A detector's tray slides on two plastic guide blocks. This part holds one block on the stand.

Axes: y along the slide, from the block's middle; x outward and 30° downward; z square to x and y, upward.
- Block: x 17 to 77, z −33 to 16.4, 330 long, with 7 mm chamfers along its edges at x 77. It is pushed in along y. The tray enters from the low-x side, which stays open.
- Three M8 screws enter the block's x 77 face at y −100, 0 and 100, z −13.
- An 18 mm bush and its screw must pass in from above at x 33, y 8.
- An M5 screw enters from below at x 38, y −120 or 120. One part serves both sides of the stand.
- Two 6 mm support plates at y ±139 are cut to suit and welded on. They join the part to a post of the stand, which is 107 mm behind the back wall on the middle M8 screw's line.
- Load: 520 N along z at x 50, near one end.
- Wet; 120 a year.

A block that must slide in endways and stay open on one side calls for a channel. It is laser-cut from 5 mm 304 and bent twice, 330 mm long, 65 deep and 60 high outside.

The inside height is 50 mm, 0.6 more than the block, so the block goes in after welding. The bends have a 6.5 mm inside radius, which the block's chamfers clear.

The load acts 27 mm from the back wall. Over 100 mm of lip, 520 × 27 / (100 × 5²/6) = 34 MPa.

The three 9 mm holes for the M8 screws are laser-cut with the blank, which saves drilling them on the stand. The plates are welded on outside the three holes, so their pitch hardly changes. A 22 mm hole in the upper lip passes the bush. The lower lip has an M5 thread near each end, so the same part fits left and right.

CAD program (CadQuery, mm):

```python
"""Guide channel."""

import cadquery as cq

BRACKET_T = 5
CLEAR = {3: 3.4, 4: 4.5, 5: 5.5, 6: 6.6, 8: 9}
GUIDE_L, GUIDE_X, GUIDE_Z = 330, (17, 82), (-38, 22)
BLOCK_SCREW_Y = (-100, 0, 100)
BLOCK_SCREW_Z = -13
TRAVEL_X = 33
TRAVEL_Y = 8
TRAVEL_HEAD_HOLE = 22
CAM_X = 38
DOG_Y = 120

BEND_R = BRACKET_T + 1.5  # inside radius

width, height = GUIDE_X[1] - GUIDE_X[0], GUIDE_Z[1] - GUIDE_Z[0]

inside = (
    cq.Workplane("XY", origin=(GUIDE_X[0], 0, GUIDE_Z[0] + BRACKET_T))
    .box(width - BRACKET_T, GUIDE_L, height - 2 * BRACKET_T, centered=(False, True, False))
    .edges("|Y and >X")
    .fillet(BEND_R)
)

channel = (
    cq.Workplane("XY", origin=(GUIDE_X[0], 0, GUIDE_Z[0]))
    .box(width, GUIDE_L, height, centered=(False, True, False))
    .edges("|Y and >X")
    .fillet(BEND_R + BRACKET_T)
    .cut(inside)
)

channel = (
    channel
    .copyWorkplane(cq.Workplane("YZ", origin=(GUIDE_X[1], 0, 0)))
    .pushPoints([(y, BLOCK_SCREW_Z) for y in BLOCK_SCREW_Y])
    .hole(CLEAR[8], BRACKET_T)
    .copyWorkplane(cq.Workplane("XY", origin=(0, 0, GUIDE_Z[1])))
    .pushPoints([(TRAVEL_X, TRAVEL_Y)])
    .hole(TRAVEL_HEAD_HOLE, BRACKET_T)
    .copyWorkplane(cq.Workplane("XY", origin=(0, 0, GUIDE_Z[0] + BRACKET_T)))
    .pushPoints([(CAM_X, y) for y in (-DOG_Y, DOG_Y)])
    .hole(5, BRACKET_T)  # M5
)

result = channel
```
